In a reagent pump, this piece carries the push of a lead screw across to a small piston. Sizes are in mm from the screw's axis, and lengthwise from the inner face of the rear wall, at home.
- Rod: 8 h6, ground, parallel, 19 to one side at the same height.
- Piston: 19 to the other side; head 8 diameter x 6 long, from 16 to 22, on a 3.2 shank that leads forward. It must float sideways, with at most 0.2 end play.
- Brass nut: barrel 10.2 diameter, leading forward; behind it a flange 22 diameter x 3.5 thick, its front face at 10, with two 3.5 holes 8 to either side.
- Walls are 58 apart. Travel is 32 forward and 1.5 behind home, and the walls are the stops. Four motor screw heads, 5.5 diameter x 3 high, stand on the rear wall's inner face, 15.5 to either side and 15.5 above and below the axis.
- Optical switch: beam at 11, in a 5 wide slot from 13 to 21 below the axis. It is shaded from the rear stop to 1 ahead of home.
- Force: 40 N, peaks 120 N.
- 300 a year; runs dry.

Acetal slides on a ground rod without grease, and in black it also blocks the switch's light, so one milled piece does both jobs.

The body is 16 x 56 x 22 mm. Screw and piston are 19 mm apart, so 120 N makes a couple of 2.3 N m. A boss behind the body lengthens the rod's 8.1 mm bore to 24.5 mm, which keeps the force at its ends near 93 N. The boss also sets the travel: 58 - 24.5 = 33.5 mm, exactly stroke plus overrun.

The piston's head enters a T-slot from below. At 6.15 mm the slot leaves 0.15 mm of end play, while its 13.6 mm width lets the head find its own line. A 5.5 mm slot passes the shank.

A vane 2.5 mm thick hangs 8 mm under the body into the switch. All bores are cut in one set-up, so that they stay parallel.

The part in CadQuery (millimetres):

```python
"""Pump carriage, at home. x runs forward from the rear wall's outer face, so that wall's inner face is at x = 6; the screw's axis is at y = 0, z = 29."""

import cadquery as cq

VANE = (8, 2.5, 7)
OVERRUN = 1.5
PUMP_WALLS = (6, 8)
PUMP_AXIS = 29
PUMP_SIDE = 19
PUMP_ROD_D = 8
RAM_X, RAM, RAM_BOSS, RAM_VANE = 16, (16, 56, 22), 16, 8
PISTON_HEAD, PISTON_NECK, NECK_SLOT, NECK_DEEP = (8, 6), 4, 5.5, 13
T_SLOT, T_SLOT_X = (PISTON_HEAD[1] + 0.15, 13.6, 15.5), RAM_X + RAM[0] - PISTON_NECK - PISTON_HEAD[1] / 2
NUT_HOLES = [(0, -8), (0, 8)]


def block(x0, x1, y0, y1, z0, z1):
    return cq.Workplane("XY", origin=(x0, y0, z0)).box(x1 - x0, y1 - y0, z1 - z0, centered=False)


end, half, low = RAM_X + RAM[0], RAM[1] / 2, PUMP_AXIS - RAM[2] / 2

ram = (
    block(RAM_X, end, -half, half, low, low + RAM[2])
    .union(block(RAM_X, end, -VANE[1] / 2, VANE[1] / 2, low - RAM_VANE, low))
    .edges("|X")
    .edges(cq.selectors.BoxSelector((RAM_X, -VANE[1], low - 0.1), (end, VANE[1], low + 0.1)))
    .fillet(2.6)
)

# lengthens the rod's bore, and stops the carriage with the piston still in its seal
ram = ram.union(block(PUMP_WALLS[0] + OVERRUN, RAM_X, -half, RAM_BOSS - half, low, low + RAM[2]))

front = cq.Workplane("YZ", origin=(end, 0, PUMP_AXIS))
ram = ram.copyWorkplane(front).pushPoints([(0, 0)]).hole(10.4)
ram = ram.copyWorkplane(front).pushPoints([(-PUMP_SIDE, 0)]).cskHole(PUMP_ROD_D + 0.1, PUMP_ROD_D + 0.9, 90)
ram = ram.copyWorkplane(front).pushPoints([(z, y) for y, z in NUT_HOLES]).hole(3)

# the piston's head floats sideways in this T-slot
t_slot = (
    cq.Workplane("XY", origin=(T_SLOT_X, PUMP_SIDE, low))
    .rect(T_SLOT[0], T_SLOT[1])
    .extrude(T_SLOT[2])
    .edges("|Z")
    .fillet(2.6)
)
neck = block(end - PISTON_NECK - 1, end, PUMP_SIDE - NECK_SLOT / 2, PUMP_SIDE + NECK_SLOT / 2, low, low + NECK_DEEP)

result = ram.cut(t_slot).cut(neck)
```
